This surface rolls a survey drone by turning 20° each way in a bay of the right wing. Take distances out from the aircraft's centre line and back from the wing's straight leading edge. The bay runs from 353.2 to 604.3 mm out; its front wall lies 85.4 mm back at the inner end and 81.4 mm at the outer, and the wing's trailing edge 137 and 117 mm. The 2 mm hinge rod lies on the wing's mean line, 92 mm back inboard and 87 mm outboard, and is pushed in from the tip. Two brass bushes, glued in the end walls of the bay, hold the rod, and their 4 mm flanges stand 0.3 mm into the bay. A wing lug 2.5 mm wide, with a 4.6 mm eye on a 4 mm neck, only steadies the rod at 482 mm out. A control horn 3 mm thick and 6.6 mm long enters from below at 378.7 mm out, centred 108 mm back. The hinge moment reaches 0.06 N m and the pushrod pulls up to 16 N. Output is 60 a year.

Weight behind the hinge invites flutter, so the aileron is a hollow PA12 shell with a 0.8 mm skin and four thin ribs. It is sintered on end, and the powder leaves through openings in the ribs.

It is 247.7 mm long, which leaves 1.7 mm at each end of the bay, and 1.4 mm at the bushes. Its round nose is centred on the hinge, so the gap to the wing, about 1.45 mm, stays even as it turns.

Play at the hinge becomes play in roll. Sintered holes are too rough for a bearing, so the two end bearings are reamed to 2.05 mm from the open ends. Between them the rod runs free, and a cone leads it into the inner bearing.

At the wing's lug the nose has a pocket with 0.25 mm on each side, which locates the aileron spanwise, and room for 23° each way. The horn's slot has solid walls round it, so the pushrod's pull spreads into both skins.

The model, in CadQuery:

```python
"""Right aileron, where it sits in the aircraft.

x runs out from the centre line and z is up. A station is the distance aft of the aircraft's nose tip (y = -station); the wing's leading edge is at station 323.
"""

import math
import cadquery as cq

WALL = 0.8  # skins, ribs and frames
BOND = 0.2  # epoxy line
SLIP = 0.3  # a bore over its spar or rod, and each side of a slide
LEAD_IN = 0.4  # chamfer at the mouth of a bore
EDGE = 0.9  # thickness of the trailing edges
WING = [(40, 323, 522, 0.11), (207, 323, 470.5, 0.12), (404, 323, 456.5, 0.12), (708, 323, 431.5, 0.12)]
WING_Z, CAMBER, INCIDENCE = 73, 0.03, 1.5
HINGE_RUN = 2.05
HINGE_LAND = 5
HINGE_FREE = 2.5  # the guides on the rod's way, which are left as sintered
BUSH_SEAT = 3
LUG_PLAY = 0.25  # on each side of the lug that locates a surface
THROW = 20  # degrees each way
BAY_X, BAY_STATIONS = (353.2, 604.3), (408.4, 404.4)
AILERON_END_GAP, AILERON_GAP = 1.7, 1.3
AILERON_LUG_X, LUG_WIDTH = 482, 2.5
LUG_EYE, LUG_NECK = BUSH_SEAT + 2 * WALL, 4
AILERON_HORN_X, AILERON_SLOT = 378.7, (427.6, 434.6)
AILERON_RIBS = (430, 540)
AILERON_ROD_LENGTH = 404  # pushed in flush with the tip, the rod stays clear of the floor of its blind seat at the inner end of the bay
HORN_THICK = 3
UP = cq.Vector(0, 0, 1)
OUT = cq.Vector(1, 0, 0)


def at(x, station, z):
    return cq.Vector(x, -station, z)


def middle(pair):
    return (pair[0] + pair[1]) / 2


def about(centre, width):
    return centre - width / 2, centre + width / 2


def grown(pair, by):
    return pair[0] - by, pair[1] + by


def on_line(a, b, value):
    """The second coordinate of the line from a to b where its first is value."""
    return a[1] + (b[1] - a[1]) * (value - a[0]) / (b[0] - a[0])


def offset(plane, by):
    """The plane, moved along its normal."""
    return cq.Plane(plane.origin + plane.zDir * by, plane.xDir, plane.zDir)


def block(xs, stations, zs):
    size = (abs(pair[1] - pair[0]) for pair in (xs, stations, zs))
    return cq.Workplane("XY").box(*size).translate(at(middle(xs), middle(stations), middle(zs)))


def boss(d, start, way, length):
    return cq.Workplane(cq.Plane(start, normal=way)).circle(d / 2).extrude(length)


def turned(start, across, way, points):
    """A profile of (radius, distance along way), revolved about way."""
    plane = cq.Plane(start, across, across.cross(way))
    return cq.Workplane(plane).polyline(points).close().revolve(360, (0, 0, 0), (0, 1, 0))


def bore(d, mouth, way, depth, lead=LEAD_IN):
    """A hole with a lead-in at its mouth."""
    across = cq.Plane(mouth, normal=way).xDir
    return turned(mouth, across, way, [(0, 0), (d / 2 + lead, 0), (d / 2, lead), (d / 2, depth), (0, depth)])


def between(rows, span):
    k = min(max(sum(row[0] <= span for row in rows) - 1, 0), len(rows) - 2)
    ends = [(row[0], row[1], row[2], row[3] * (row[2] - row[1])) for row in rows[k:k + 2]]
    return [on_line((ends[0][0], ends[0][i]), (ends[1][0], ends[1][i]), span) for i in (1, 2, 3)]


def wing_section(x):
    """Lead, trail, thickness, camber, z and tilt."""
    lead, trail, thick = between(WING, x)
    tilt = math.tan(math.radians(INCIDENCE))
    return lead, trail, thick, CAMBER * (trail - lead), WING_Z - tilt * (lead - WING[0][1]), tilt


def camber_line(section, station):
    """Height of the mean line and half the thickness, of a NACA four-digit section."""
    lead, trail, thick, camber, z, tilt = section
    f = max((station - lead) / (trail - lead), 0)
    half = 5 * thick * (0.2969 * math.sqrt(f) - 0.126 * f - 0.3516 * f ** 2 + 0.2843 * f ** 3 - 0.1036 * f ** 4) + EDGE * f / 2
    rise = 1 - ((f - 0.4) / (0.4 if f < 0.4 else 0.6)) ** 2
    return z + camber * rise - tilt * (station - lead), half


def foil(span, section, inset=0.0):
    """The section's outline; inset, it is the hollow, which stops short of both edges."""
    lead, trail = section[:2]

    def point(u):
        station = lead + u * u * (trail - lead)
        z, half = camber_line(section, station)
        return at(span, station, z + math.copysign(half, u))

    def where(half, low, high):
        for _ in range(30):
            u = (low + high) / 2
            low, high = (u, high) if point(u).z - point(-u).z < 2 * half else (low, u)
        return u

    if not inset:
        points = [point(k / 10) for k in range(10, -11, -1)]
        return cq.Wire.assembleEdges([
            cq.Edge.makeSpline(points, parameters=list(range(21))),
            cq.Edge.makeLine(points[-1], points[0]),
        ])
    first, last = where(inset + 1.2, 0, 0.5), where(inset + 0.4, 1, 0.6)
    spots = [first + (last - first) * k / 8 for k in range(9)]

    def inner(u):
        return point(u) + (point(u + 1e-4) - point(u - 1e-4)).normalized().cross(OUT) * -inset

    upper = [inner(u) for u in spots[::-1]]
    lower = [inner(-u) for u in spots]
    return cq.Wire.assembleEdges([
        cq.Edge.makeSpline(upper, parameters=list(range(9))),
        cq.Edge.makeLine(upper[-1], lower[0]),
        cq.Edge.makeSpline(lower, parameters=list(range(9))),
        cq.Edge.makeLine(lower[-1], upper[0]),
    ])


def wing_body(start, end, inset=0.0):
    spans = [start, *(row[0] for row in WING if start + 2 < row[0] < end - 2), end]
    return cq.Workplane(obj=cq.Solid.makeLoft([foil(x, wing_section(x), inset) for x in spans], True))


def rib(span, section, slots, thick=WALL, spare=3):
    """A rib from span outward, with slots (first and last station) that leave so much above and below but are at least 4 high."""
    plate = cq.Workplane("YZ", origin=at(span, middle(section[:2]), section[4])).rect(220, 50).extrude(thick)
    for stations in slots:
        (z0, half0), (z1, half1) = (camber_line(section, s) for s in stations)
        length, height = stations[1] - stations[0], max(2 * (min(half0, half1) - spare), 4)
        slot = (
            cq.Workplane("YZ", origin=at(span, middle(stations), (z0 + z1) / 2))
            .transformed(rotate=(0, 0, math.degrees(math.atan2(z0 - z1, length))))
            .box(length, height, 3 * thick)
            .edges("|X")
            .fillet(0.45 * min(length, height))
        )
        plate = plate.cut(slot)
    return plate


def hinge(section_at, front_at, spans):
    """The hinge of a surface whose round nose starts at front_at(span): a plane on the axis (z outward, x aft), and the nose's radii."""
    points, radii = [], []
    for span in spans:
        radius = 0
        for _ in range(4):
            z, radius = camber_line(section_at(span), front_at(span) + radius)
        points.append(at(span, front_at(span) + radius, z))
        radii.append(radius)
    way = (points[1] - points[0]).normalized()
    return cq.Plane(points[0], way.cross(UP), way), radii, (points[1] - points[0]).Length


def bay_front(x):
    return on_line(*zip(BAY_X, BAY_STATIONS), x)


AILERON_HINGE = hinge(wing_section, lambda x: bay_front(x) + AILERON_GAP, (BAY_X[0] - 10, BAY_X[1] + 10))


def on_hinge(axis, span):
    """The hinge's plane, moved along it to that span."""
    return offset(axis[0], (span - axis[0].origin.x) / axis[0].zDir.x)


def behind_nose(axis, inset=0.0):
    """All that lies behind a surface's round nose."""
    plane, radii, length = axis
    outlines = []
    for along, radius in zip((0, length), radii):
        r = radius - 0.15 - inset
        x, y = -r * math.cos(math.radians(55)), r * math.sin(math.radians(55))
        dx, dy = 20 * math.cos(math.radians(35)), 20 * math.sin(math.radians(35))
        outline = (
            cq.Workplane(offset(plane, along))
            .moveTo(x, -y)
            .threePointArc((-r, 0), (x, y))
            .lineTo(x + dx, y + dy)
            .lineTo(80, 20)
            .lineTo(80, -20)
            .lineTo(x + dx, -y - dy)
            .close()
        )
        outlines.append(outline.val())
    return cq.Workplane(obj=cq.Solid.makeLoft(outlines, True))


def lug_pocket(plane, play, hole):
    """Room for a lug in a surface's nose, with a lead-in for the rod behind it."""
    half = LUG_WIDTH / 2 + play
    pocket = cq.Workplane(plane).circle(LUG_EYE / 2 + SLIP).extrude(half, both=True)
    for angle in (-THROW - 3, 0, THROW + 3):
        neck = (
            cq.Workplane(plane)
            .transformed(rotate=(0, 0, angle))
            .center(-4, 0)
            .rect(8, LUG_NECK + SLIP + BOND)
            .extrude(half, both=True)
        )
        pocket = pocket.union(neck)
    return pocket.union(bore(hole, offset(plane, -half).origin, -plane.zDir, 2 * LEAD_IN, 0.3))


def rod_way(axis, spans, hole):
    """Between two bearings the rod runs free through the ribs; it comes from the tip, and a cone leads it into the inner one."""
    inner, outer = (on_hinge(axis, span).origin for span in spans)
    length = (outer - inner).Length
    return turned(inner, axis[0].xDir, axis[0].zDir, [
        (0, -0.6), (hole / 2, -0.6), (hole / 2 + 0.6, 0), (hole / 2 + 0.6, length), (0, length),
    ])


def bearing_block(plane, length):
    """Solid nose round the hinge rod, inside a surface."""
    return cq.Workplane(plane).center(-3, 0).box(13, 20, length)


def horn_slot(span, stations, by):
    return block(about(span, HORN_THICK + 2 * BOND + 2 * by), grown(stations, by), (-20, 120))


def make_right_aileron():
    x0, x1 = grown(BAY_X, -AILERON_END_GAP)
    way = AILERON_HINGE[0].zDir

    inside = horn_slot(AILERON_HORN_X, AILERON_SLOT, 1)
    for x in (x0, *AILERON_RIBS, x1 - WALL):
        front = -on_hinge(AILERON_HINGE, x).origin.y + 4.5
        inside = inside.union(rib(x, wing_section(x), [(front, front + 8)], spare=2))
    for x in (x0, AILERON_LUG_X, x1):
        inside = inside.union(bearing_block(on_hinge(AILERON_HINGE, x), 2 * HINGE_LAND))

    hollow = wing_body(x0 - 1, x1 + 1, WALL).intersect(behind_nose(AILERON_HINGE, WALL)).cut(inside)
    middle_bearing = on_hinge(AILERON_HINGE, AILERON_LUG_X)  # it only steadies the rod, and keeps its printed play
    return (
        wing_body(x0, x1)
        .intersect(behind_nose(AILERON_HINGE))
        .cut(hollow)
        .cut(bore(HINGE_RUN, on_hinge(AILERON_HINGE, x1 + BOND).origin, -way, AILERON_ROD_LENGTH, LEAD_IN + BOND))
        .cut(boss(HINGE_FREE, offset(middle_bearing, -2 * HINGE_LAND).origin, way, 4 * HINGE_LAND))
        .cut(lug_pocket(middle_bearing, LUG_PLAY, HINGE_FREE))
        .cut(rod_way(AILERON_HINGE, (x0 + HINGE_LAND, AILERON_LUG_X - 2 * HINGE_LAND), HINGE_RUN))
        .cut(rod_way(AILERON_HINGE, (AILERON_LUG_X + HINGE_LAND, x1 - 2 * HINGE_LAND), HINGE_FREE))
        .cut(horn_slot(AILERON_HORN_X, AILERON_SLOT, 0))
    )


result = make_right_aileron()
```
